- Brings the light of six blue LEDs out through a slot in a vehicle's rounded nose corner, as a glowing bar. There are two per nose, left and right, in mirror-image slots; 600 a year.
- Datum: middle of the slot's chord, x along it, y inward; mm, seen from above.
- The skin's outer face is an arc of R470 about (49.0, 461.1), then R30 about (21.5, 22.0), joined by a 4 mm tangent flat. The skin is 2 thick.
- The slot runs from x −41.9 to 41.9 and is 12.6 high.
- A flat LED board, 76 by 24, lies underneath, centred on y 27. Its LEDs stand up from it along the middle.
- A flat steel shelf lies above. Two M4 screws, at x ±33, y 27, pass from board to shelf.
- Indoors; no load but knocks.

A flat plate is all it takes if its edge does the optical work. I cut it from 12 mm acrylic by laser, which leaves the edges clear without polishing. That leaves 0.3 mm above and below in the slot, if the sheet is truly 12 mm thick. Extruded sheet may be 5% over, 12.6 mm, and cast sheet more. The shelf holds the guide's top 0.3 mm below the slot's upper edge, so anything over 12.3 mm fouls the lower one. Gauge each sheet before cutting, and use none over 12.2 mm.

The front edge follows the skin's own outline, set 0.8 mm proud, so the bar reads as part of the corner. At 80 mm it is a little shorter than the slot. Left clear as cut, though, this edge would show the LEDs as six points, with dark ends beyond their window, and not as a bar. So I have it sanded matt, with 320 grit, after cutting: it then scatters their light and glows itself. The window's edge stays clear, to let the light in.

The LEDs stand in a window of 50 by 18 mm, and their light enters through its front edge, 18 mm behind the chord. Another 6 mm of acrylic behind the window keeps the plate in one piece. The screw holes, 4.5 mm, are drilled beside the window, so the same two screws clamp board, guide and shelf.

Top and bottom are alike: turned over, the same piece fits the opposite slot.

CAD program (FreeCAD, mm):

```python
"""Light guide."""

import math
import FreeCAD as App
import Part
from FreeCAD import Vector

HALF_WIDTH = 240
BODY_END = 555
NOSE_TIP = 745
BOW_R = 470
BOW_ANGLE = 28
CORNER_R = 30
BOW_Y = BOW_R - NOSE_TIP  # centre of the bow
LAMP_HEIGHT = 12  # acrylic sheet, gauged before cutting: 12.2 at most
LAMP_INNER_X = 168
LAMP_CORNER_ANGLE = 15
LAMP_LENGTH = 80
LAMP_DEPTH = 42
LAMP_SCREWS = 66
LAMP_BOARD_BACK = 27
CLEAR = {3: 3.4, 4: 4.5, 5: 5.5, 6: 6.6, 8: 9, 10: 11}
FAR = 1000  # longer than anything that is cut through


def sin(degrees):
    return math.sin(math.radians(degrees))


def cos(degrees):
    return math.cos(math.radians(degrees))


def asin(ratio):
    return math.degrees(math.asin(ratio))


def pair(spacing):
    return -spacing / 2, spacing / 2


def block(x0, x1, y0, y1):
    """A rectangle between four lines, as a tall block about z = 0."""
    return Part.makeBox(x1 - x0, y1 - y0, 2 * FAR, Vector(x0, y0, -FAR))


CORNER_X, CORNER_ANGLE = HALF_WIDTH - CORNER_R, 90 - BOW_ANGLE
NOSE_FLAT = (CORNER_X + (CORNER_R - BOW_R) * sin(BOW_ANGLE)) / cos(BOW_ANGLE)  # between the corner and the bow
CORNER_Y = BOW_Y + (CORNER_R - BOW_R) * cos(BOW_ANGLE) + NOSE_FLAT * sin(BOW_ANGLE)


def on_bow(angle, inset=0):
    return Vector((BOW_R - inset) * sin(angle), BOW_Y - (BOW_R - inset) * cos(angle), 0)


def on_corner(angle, inset=0):
    return Vector(CORNER_X + (CORNER_R - inset) * cos(angle), CORNER_Y - (CORNER_R - inset) * sin(angle), 0)


def nose_plan(inset=0, back=BODY_END):
    """The nose seen from above, so much inside its skin."""
    half = [
        Part.LineSegment(Vector(0, -back, 0), Vector(HALF_WIDTH - inset, -back, 0)).toShape(),
        Part.LineSegment(Vector(HALF_WIDTH - inset, -back, 0), on_corner(0, inset)).toShape(),
        Part.Arc(*[on_corner(CORNER_ANGLE * k / 2, inset) for k in range(3)]).toShape(),
        Part.LineSegment(on_corner(CORNER_ANGLE, inset), on_bow(BOW_ANGLE, inset)).toShape(),
    ]
    bow = Part.Arc(*[on_bow(BOW_ANGLE * k, inset) for k in (1, 0, -1)]).toShape()
    other_half = [e.mirror(Vector(0, 0, 0), Vector(1, 0, 0)) for e in reversed(half)]
    return Part.Face(Part.Wire(half + [bow] + other_half))


LAMP_ENDS = on_corner(LAMP_CORNER_ANGLE), on_bow(asin(LAMP_INNER_X / BOW_R))
LAMP_TURN = math.degrees(math.atan2(LAMP_ENDS[0].y - LAMP_ENDS[1].y, LAMP_ENDS[0].x - LAMP_ENDS[1].x))
LAMP = App.Placement((LAMP_ENDS[0] + LAMP_ENDS[1]) * 0.5,
    App.Rotation(Vector(0, 0, 1), LAMP_TURN))  # on the chord of the right light bar; +y points inward


def lamp_body(inset, length):
    plan = nose_plan(inset)
    plan.Placement = LAMP.inverse()
    nose = plan.translated(Vector(0, 0, -LAMP_HEIGHT / 2)).extrude(Vector(0, 0, LAMP_HEIGHT))
    return nose.common(block(*pair(length), -FAR, LAMP_DEPTH))


guide = lamp_body(-0.8, LAMP_LENGTH)  # the curved front edge is sanded matt, 320 grit, after cutting

pocket = block(*pair(50), LAMP_BOARD_BACK - 9, LAMP_BOARD_BACK + 9)  # the LEDs stand in here
pocket = pocket.makeFillet(4, [e for e in pocket.Edges if e.BoundBox.ZLength > FAR])
screws = [Part.makeCylinder(CLEAR[4] / 2, 2 * FAR, Vector(x, LAMP_BOARD_BACK, -FAR)) for x in pair(LAMP_SCREWS)]
guide = guide.cut([pocket] + screws)

result = guide
Part.show(result)
```
